A small indoor robot has a U-shaped bumper of steel tube, 18 mm outside with a 2 mm wall, lying under its floor. Both ends of the tube are open. Near each end two M5 screws pass right across the tube, through 5.5 mm holes 16 and 34 mm from the end, and pull it up against the floor. They are tightened to about 3 kN each, and the bare tube would flatten under them.

Design the piece that closes the end and stops the crushing. Measure from the tube's end: the bore is straight for 72 mm. Nothing may stand out past the tube's outside. We need 400 a year.

The piece has two jobs, so it is a solid shank with a head. The shank is 13.8 mm in the 14 mm bore. It slides in by hand, and the tube can flatten by only 0.2 mm before the shank carries the screws.

It is 42 mm long, which leaves 8 mm beyond the centre of the far hole. Two 5.5 mm cross holes match those in the tube, so the screws also keep the plug in and no glue is needed.

Under a 9.5 mm screw head the ring round the hole is about 47 mm². Even if the tube wall spread nothing, 3,000/47 gives 64 MPa, which 6061 aluminium bears easily. A soft plastic plug would creep and let the screws go slack.

The head is 3 mm thick and 17.6 mm across, 0.2 mm inside the tube's surface all round. A 1 mm chamfer leads the shank in. The plug is turned from bar and parted off, cross-drilled in a jig, and tumbled to take the burrs off.

CAD program (FreeCAD, mm):

```python
"""Bumper plug. Closes the tube's end, and keeps the screws from crushing it"""

import FreeCAD as App
import Part
from FreeCAD import Vector

CLEAR = {2.5: 2.9, 3: 3.4, 4: 4.5, 5: 5.5, 6: 6.6}
BUMPER_D = 18
BUMPER_WALL = 2
BUMPER_END_Y = 158
BUMPER_SCREW_Y, PLUG_L, PLUG_HEAD = (174, 192), 42, 3


def outline(points):
    return Part.Face(Part.makePolygon(points + points[:1]))


def half_section(points):
    """The face that a turned piece is revolved from; points are (diameter, z)."""
    return outline([Vector(d / 2, 0, z) for d, z in points])


def rod(d, length, start, way):
    return Part.makeCylinder(d / 2, length, start, way)


def make_turned(profile, holes):
    outside, inside = profile
    piece = half_section(outside + inside[::-1]).revolve(Vector(0, 0, 0), Vector(0, 0, 1), 360)
    return piece.cut(holes)


PLUG_HOLES = [
    rod(CLEAR[5], BUMPER_D - 2 * BUMPER_WALL, Vector(BUMPER_D / 2 - BUMPER_WALL, 0, BUMPER_END_Y - y), Vector(-1, 0, 0))
    for y in BUMPER_SCREW_Y
]


def bumper_plug_profile():
    shank, head = BUMPER_D - 2 * BUMPER_WALL - 0.2, BUMPER_D - 0.4
    return [(shank - 2, -PLUG_L), (shank, 1 - PLUG_L), (shank, 0), (head, 0), (head, PLUG_HEAD)], [(0, -PLUG_L), (0, PLUG_HEAD)]


result = make_turned(bumper_plug_profile(), PLUG_HOLES)
Part.show(result)
```
